A motor terminal block has three wire bays, 11.6 mm wide at 14 mm pitch, open at the front and underneath; this part closes them from below, leads each wire up to its clamp and keeps the brass links from sliding out. Heights are from the head's underside, depths forward from the rear face of its 1.5 mm back wall, and widths from the middle bay. The links' front edges lie at depth 15.6 and their tops at height 14.3; a column stands behind depth 6.1, and the head is 44 mm wide and 24.6 mm deep. Bay walls have grooves 1.6 mm high and 0.75 mm deep, centred at height 7.8, running forward from depth 16.6. The back wall has two windows, 18.0 to 19.55 mm either side of the middle and 0.1 to 3.3 mm high. It goes in from the front, withstands wires pushed in by hand at 690 V, and 200,000 are needed a year.

One piece can close all three bays: a 1.3 mm plate under the head with three hollow towers. Each tower is 11 mm wide, and its rear face stands at the link's front edge, so the link cannot come out. Its roof climbs at about 17 degrees and ends 0.3 mm below the link's top, so it leads a wire up to the clamp with only that small step left.

The part is injection moulded. Coring the towers from below leaves walls of about 1.2 mm, close to the plate, so they cool evenly. Ribs 0.8 mm proud run in the bay grooves and stop the towers being pushed down; a mould slide forms them.

Two tongues pass through the back wall's windows. Each is 0.9 mm thick with 6.3 mm free to the barb, and bends 0.45 mm on the way in: 1.5 x 0.9 x 0.45 / 6.3² = 1.5% strain. Unfilled PA6 V0 takes that and resists flame.

The part in FreeCAD (millimetres):

```python
"""Block insert.

The head's underside is at z = 49.7 and the rear face of its back wall at y = -1.4; the front is toward -y.
The middle bay is centred on x = 0.
"""

import math

import FreeCAD as App
import Part
from FreeCAD import Vector

DRAFT = 0.5
PLAY = 0.1
BARB = 0.5
POLES, SIDES = (1, 0, -1), (1, -1)
BLOCK_X = 22
BLOCK_BACK = -0.2
BLOCK_FRONT = -26
COLUMN_Y = -7.5
RECESS_Y = -1.4
HEAD_BOTTOM = 49.7
PITCH = 14
LINK_TOP = 64
SKIRT = 5.5
INSERT_RIB = 57.5
INSERT_HOOK = 49.9


def poly(axis, level, *corners):
    """A closed outline across an axis, given in the other two axes."""
    place = {"x": lambda u, v: Vector(level, u, v),
             "y": lambda u, v: Vector(u, level, v),
             "z": lambda u, v: Vector(u, v, level)}[axis]
    points = [place(u, v) for u, v in corners]
    return Part.makePolygon(points + points[:1])


def rect(u0, u1, v0, v1):
    return [(u0, v0), (u1, v0), (u1, v1), (u0, v1)]


def pad(start, end, corners):
    """Extrudes an (x, y) outline along z."""
    return Part.Face(poly("z", start, *corners)).extrude(Vector(0, 0, end - start))


def drafted(axis, start, end, u0, u1, v0, v1):
    """A rectangular pad that narrows toward its end."""
    u0, u1 = sorted((u0, u1))
    inset = abs(end - start) * math.tan(math.radians(DRAFT))
    return Part.makeLoft([
        poly(axis, start, *rect(u0, u1, v0, v1)),
        poly(axis, end, *rect(u0 + inset, u1 - inset, v0 + inset, v1 - inset)),
    ], True, True)


def side_view(*corners):
    """The room inside a (y, z) profile, to trim features with."""
    return Part.Face(poly("x", -30, *corners)).extrude(Vector(60, 0, 0))


def barb(side, face, catch, tip):
    """Plan of a snap barb on the face x = side * face, which catches at y = catch."""
    return [(side * x, y) for x, y in ((face - 0.3, catch), (face + BARB, catch), (face + BARB, catch + 0.3),
                                       (face, tip), (face - 0.3, tip))]


def block_hooks(y, z):
    """Two tongues that snap through the block's back wall"""
    hooks = []
    for s in SIDES:
        hooks.append(pad(z, z + 3, rect(s * (PITCH + SKIRT - 0.9), s * (PITCH + SKIRT), y, BLOCK_BACK - PLAY)))
        hooks.append(pad(z, z + 3, barb(s, PITCH + SKIRT, RECESS_Y + 0.05, BLOCK_BACK - PLAY)))
    return hooks


bottom, top = HEAD_BOTTOM - 1.3, HEAD_BOTTOM
ramp = side_view((-27, 40), (-15, 40), (-15, 64.3), (-27, 60.7))

body = pad(bottom, top, rect(-BLOCK_X, BLOCK_X, BLOCK_FRONT, COLUMN_Y - PLAY))
body = body.makeFillet(0.4, [e for e in body.Edges if e.BoundBox.ZLength > 1])

for k in POLES:
    x = k * PITCH
    column = drafted("z", top, LINK_TOP, x - SKIRT, x + SKIRT, -25.6, -17).common(ramp)
    cavity = drafted("z", bottom, LINK_TOP, x - 4.3, x + 4.3, -24.4, -18.2)
    cavity = cavity.common(ramp.translated(Vector(0, 0, -1.3)))
    body = body.fuse(column).cut(cavity)
    for s in SIDES:
        body = body.fuse(drafted("y", -18.5, -24.5, x + s * (SKIRT - 0.5), x + s * (SKIRT + 0.8),
                                 INSERT_RIB - 0.65, INSERT_RIB + 0.65))

hooks = [pad(top, INSERT_HOOK, rect(s * (PITCH + SKIRT - 0.9), s * (PITCH + SKIRT), -14, COLUMN_Y - PLAY))
         for s in SIDES]
hooks += block_hooks(-14, INSERT_HOOK)

result = body.multiFuse(hooks).removeSplitter()
Part.show(result)
```
